- Driven wheel of the fast stage in a tow tractor's gear case, running in oil.
- Datum: the shaft's shoulder; distances run along the shaft toward its bearing, whose inner ring is at 61.75 mm.
- The shaft has an involute spline, module 2, 28 teeth, full from 24 to 62 mm. Next to the shoulder a neck radius reaches 31 mm from the axis over the first 6 mm.
- Mating pinion: 20 teeth, module 3, right-hand helix of 17.5°, from 15 to 59 mm, at 162 mm centres. The ratio is 4.15.
- Peak torque on this wheel is 1,743 Nm; top speed is 843 rpm, both directions.
- A parallel axis lies 174 mm away. Round it, a disc of 102 mm radius reaches to 14 mm, and beyond that a hub of 37 mm radius, with an R6 fillet between.
- The case begins at 63 mm.
- 150 a year.

The ratio fixes 83 teeth, left-handed to suit the pinion. The teeth run from 17 to 57 mm. That is 40 mm of width inside the pinion's 44, with 3 mm left to the neighbouring disc. The tip radius of 133.5 mm passes the other hub by 3.5 mm and its fillet by 2.

At peak, 1,743 Nm on a 130.5 mm pitch radius is 13.4 kN. Divided by width and module, that is 111 MPa before the tooth-form factor. This and the rolling contact call for case-hardened 16MnCr5.

The blank is turned, the bore broached and the teeth hobbed. After hardening only the end faces are ground, so some distortion stays in the flanks and noise must be checked.

The hub fills the space from shoulder to bearing and is held between them. A recess 63 mm across and 6 deep clears the neck's radius. The spline sees about 17 MPa.

The part in FreeCAD (millimetres):

```python
"""First wheel. The shaft's shoulder, the brief's datum, lies at z = -25; the bearing lies toward -z."""

import math
import FreeCAD as App
import Part
from FreeCAD import Vector

Z = Vector(0, 0, 1)
FIRST_M, MOTOR_TEETH, FIRST_TEETH, FIRST_AT, FIRST_CENTRES = 3, 20, 83, (-82, -42), 162
HELIX = math.degrees(math.acos(FIRST_M * (MOTOR_TEETH + FIRST_TEETH) / 2 / FIRST_CENTRES))  # 17.5 degrees: the fast stage runs at 11.5 m/s
FINAL_AT = (-22, 42)
BACKLASH = 0.2
SPLINE_PLAY = 0.1
SPLINE_M = 2
LAY_SPLINE = 28
NECK_R = 6  # at both ends of every run-out for the hob
LAY_NECK = (50, 12)  # diameter and floor of the layshaft's run-out: 147 MPa of bending and 71 of torsion at peak torque, 300 together in the notch
CUP_SEAT = 112
BEARINGS = {  # ISO 355: bore, outside, width, cone width, cup width, grams
    30206: (30, 62, 17.25, 16, 14, 230), 30208: (40, 80, 19.75, 18, 16, 420), 30211: (55, 100, 22.75, 21, 18, 700),
    30212: (60, 110, 23.75, 22, 19, 880), 30308: (40, 90, 25.25, 23, 20, 730)}


def prism(points, z0, depth):
    corners = [Vector(x, y, z0) for x, y in points]
    return Part.Face(Part.makePolygon(corners + corners[:1])).extrude(Z * depth)


def turned(profile):
    """Revolves (radius, z) points about the z axis."""
    corners = [Vector(r, 0, z) for r, z in profile]
    return Part.Face(Part.makePolygon(corners + corners[:1])).revolve(Vector(0, 0, 0), Z, 360)


def flank(module, teeth, backlash, tip=1.0, root=1.25, steps=4, helix=0):
    """(radius, angle from the tooth's middle) up one involute flank of 20 degrees, seen along the axis."""
    pitch, alpha = module * teeth / 2 / cos(helix), math.atan(tan(20) / cos(helix))
    base, involute = pitch * math.cos(alpha), lambda a: math.tan(a) - a
    half = (math.pi * pitch / teeth - backlash) / (2 * pitch) + involute(alpha)
    low, high = max(base, pitch - root * module), pitch + tip * module
    radii = [low + (high - low) * (k / steps) ** 1.5 for k in range(steps + 1)]
    return [(pitch - root * module, half)] * (base > pitch - root * module) + [(r, half - involute(math.acos(base / r))) for r in radii]


def toothed(module, teeth, backlash, tip=1.0, root=1.25, steps=4):
    """The outline of a gear or spline, with a tooth on +x."""
    points = flank(module, teeth, backlash, tip, root, steps)
    tooth = [(r, -a) for r, a in points] + points[::-1]
    return [(r * math.cos(a + 2 * math.pi * k / teeth), r * math.sin(a + 2 * math.pi * k / teeth)) for k in range(teeth) for r, a in tooth]


def spline_edge(points):
    curve = Part.BSplineCurve()
    curve.interpolate(points)
    return curve.toShape()


def gear_teeth(module, teeth, z0, z1, helix, backlash=BACKLASH):
    """A helical involute gear between two heights, with a tooth on +x half way up; helix: + is right-handed."""
    points, edges = flank(module, teeth, backlash, helix=helix), []
    spot = lambda r, a, k: Vector(r * math.cos(a + 2 * math.pi * k / teeth), r * math.sin(a + 2 * math.pi * k / teeth), z0)
    for k in range(teeth):
        up, down = [spot(r, -a, k) for r, a in points], [spot(r, a, k) for r, a in points[::-1]]
        edges += [spline_edge(up), Part.makeLine(up[-1], down[0]), spline_edge(down)]
        edges.append(Part.makeLine(down[-1], spot(points[0][0], -points[0][1], k + 1)))
    twist = math.degrees(2 * (z1 - z0) * sin(helix) / module / teeth)
    outline = Part.Wire(edges)
    outline.rotate(Vector(0, 0, 0), Z, -twist / 2)

    # a straight sweep, turned by a helix about the axis
    spine = Part.Wire([Part.makeLine(Vector(0, 0, z0), Vector(0, 0, z1))])
    guide = Part.makeHelix(360 / abs(twist) * (z1 - z0), z1 - z0, 1, 0, twist < 0)
    guide.translate(Vector(0, 0, z0))
    sweep = Part.BRepOffsetAPI.MakePipeShell(spine)
    sweep.setAuxiliarySpine(guide, True, 0)
    sweep.add(outline, False, False)
    sweep.build()
    sweep.makeSolid()
    return sweep.shape()


def spline_bore(teeth, play=SPLINE_PLAY):
    return toothed(SPLINE_M, teeth, -play, tip=1.2, root=0.75, steps=3)


sin, cos, tan = (lambda a, f=f: f(math.radians(a)) for f in (math.sin, math.cos, math.tan))
LAY_SEAT = CUP_SEAT - BEARINGS[30308][2]
LAY_PINION = (FINAL_AT[0] - 3, FINAL_AT[1] + 3)
LAY_NECK_AT = (LAY_PINION[0] - NECK_R - LAY_NECK[1], LAY_PINION[0] - NECK_R)
HUB_RELIEF = LAY_NECK[0] / 2 + NECK_R + 0.5  # the hub clears the neck's radius and bears on the shaft's shoulder
FIRST_HUB = [(0, -LAY_SEAT), (35, -LAY_SEAT), (35, FIRST_AT[0]), (39, FIRST_AT[1]), (39, LAY_PINION[0]), (HUB_RELIEF, LAY_PINION[0]), (HUB_RELIEF, LAY_NECK_AT[1]), (0, LAY_NECK_AT[1])]

hub = turned(FIRST_HUB)
gear = gear_teeth(FIRST_M, FIRST_TEETH, *FIRST_AT, helix=-HELIX)
bore = prism(spline_bore(LAY_SPLINE), -LAY_SEAT, LAY_SEAT + LAY_PINION[0])

result = gear.fuse(hub).cut(bore)
Part.show(result)
```
